The drive wheels of our robotic mower need an outer cover that hides the hub and keeps grass out. It is also the widest point of the machine, so it may not pass z = 65, with z = 0 at the tyre's inner face and z counted outward along the axle.

The tyre's outer face is at z = 56 and its opening is 205.6 mm across. The motor's end reaches z = 50.5 within a radius of 21. Five 2.9 x 9.5 tapping screws come from inside, on a radius of 97, from seats at z = 42.

A glossy dish, 183 mm across with a 62 mm hole, is welded to the back and should show from outside. Its face is domed to a radius of 875 mm, with its crown at z = 59.

Expect sun, wet grass and scrapes along walls. Two per machine, 80,000 a year.

A cover that scrapes along walls should have no raised edge to catch and no screw head outside. I make it a shallow dome that rises 6 mm from the tyre's face to z = 62. It is moulded in ASA, which keeps its colour in the sun.

The wall is 3 mm, so its underside matches the dish and can be welded to it. Five windows between radii of about 34 and 89 mm show the dish. Their sides slope outward, which lets the cavity form them without slides. Beside them lie five scoops, 1.2 mm deep, which leave 1.8 mm of wall.

At the edge the cover is 203.6 mm across, so about 1 mm stays free all round in the tyre's opening. A skirt down to z = 48 stiffens it. Five 7 mm bosses reach down to the screw seats at z = 42, with blind holes 10.5 mm deep, so the screws never break through the visible face.

The model, in CadQuery:

```python
"""Wheel cover."""

import math
import cadquery as cq

WALL = 3
DRAFT = math.tan(math.radians(1))
BOSS = 8.6
SMALL_PILOT = 2.3
COVER_R = 102.5
COVER_RISE = 6
COVER_EDGE_Z = 56
COVER_WINDOW = [(-3, 91, 7), (9, 33, 9), (46, 19, 5), (33.5, 82, 9)]
COVER_SCOOP = [(46, 104, 0), (60, 26, 8), (116, 54, 0), (100, 100, 0)]
COVER_SCREW_R = 97


def outline(corners, z, inset=0.0):
    """A closed wire through corners (x, y, radius), moved inward by inset."""
    points, ends = [cq.Vector(x, y, z) for x, y, _ in corners], []
    for k, (here, (_, _, r)) in enumerate(zip(points, corners)):
        a = (here - points[k - 1]).normalized()
        b = (points[(k + 1) % len(points)] - here).normalized()
        here = here + cq.Vector(-a.y - b.y, a.x + b.x, 0) * (inset / (1 + a.dot(b)))
        turn = math.atan2(a.cross(b).z, a.dot(b))
        r = r and r - inset
        reach = r * math.tan(turn / 2)
        ends.append((here - a * reach, a, here + b * reach, r))
    edges = []
    for (start, way, end, r), following in zip(ends, ends[1:] + ends[:1]):
        if r:
            edges.append(cq.Edge.makeTangentArc(start, way, end))
        edges.append(cq.Edge.makeLine(end, following[0]))
    return cq.Wire.assembleEdges(edges)


def block(corners, *levels):
    """A drafted solid through one outline at several levels: (height, inset)."""
    wires = [outline(corners, h, inset) for h, inset in levels]
    return cq.Workplane(obj=cq.Solid.makeLoft(wires, True))


def turned(profile):
    """A solid of revolution through (radius, height)."""
    return cq.Workplane("XZ").polyline(profile).close().revolve(360, (0, 0, 0), (0, 1, 0))


def post(d, tip, root, slope=DRAFT):
    """A boss or core pin, d across at its tip, that widens with its draft toward its root."""
    return turned([(0, tip), (d / 2, tip), (d / 2 + abs(root - tip) * slope, root), (0, root)])


def pilot(mouth, floor, d):
    """The cored hole of a thread-forming screw, d across at its mouth."""
    return turned([
        (0, floor),
        (d / 2 - (floor - mouth) * DRAFT * 0.6, floor),
        (d / 2, mouth - 0.2),
        (0, mouth - 0.2),
    ])


COVER_SPHERE = (COVER_R ** 2 + COVER_RISE ** 2) / (2 * COVER_RISE)


def at_screws(part):
    """The part at each of the cover's screws."""
    return (
        cq.Workplane("XY")
        .polarArray(COVER_SCREW_R, 10, 360, 5, rotate=False)
        .eachpoint(lambda loc: part.val().moved(loc))
    )


def around(part):
    """The part five times around the axis."""
    return (
        cq.Workplane("XY")
        .polarArray(0, 0, 360, 5)
        .eachpoint(lambda loc: part.val().moved(loc))
    )


def dome_z(r, drop=0.0):
    return COVER_EDGE_Z + COVER_RISE - COVER_SPHERE + math.sqrt((COVER_SPHERE - drop) ** 2 - r * r)


def cover_dome(drop, radius, draft=0.0, foot=0.0):
    """What lies drop under the wheel cover's dome."""
    edge_z = dome_z(radius, drop)
    return (
        cq.Workplane("XZ")
        .moveTo(0, dome_z(0, drop))
        .threePointArc((radius / 2, dome_z(radius / 2, drop)), (radius, edge_z))
        .lineTo(radius + draft * (edge_z - foot), foot)
        .lineTo(0, foot)
        .close()
        .revolve(360, (0, 0, 0), (0, 1, 0))
    )


COVER_SEAT_Z = 42

cavity = cover_dome(WALL, COVER_R - 3, DRAFT).cut(at_screws(post(BOSS - 1.6, COVER_SEAT_Z, 60)))
window = block(COVER_WINDOW, (52, 1.6), (63, -1.2))
scoop = block(COVER_SCOOP, (52, 5), (63, -6)).cut(cover_dome(1.2, 160))

result = (
    cover_dome(0, COVER_R - 0.7, DRAFT, COVER_EDGE_Z - 8)
    .cut(cavity, clean=False)
    .union(at_screws(post(BOSS - 1.6, COVER_SEAT_Z, 48)), clean=False)
    .cut(at_screws(pilot(COVER_SEAT_Z, 52.5, SMALL_PILOT)), clean=False)
    .cut(around(window), clean=False)
    .cut(around(scoop), clean=False)
)
```
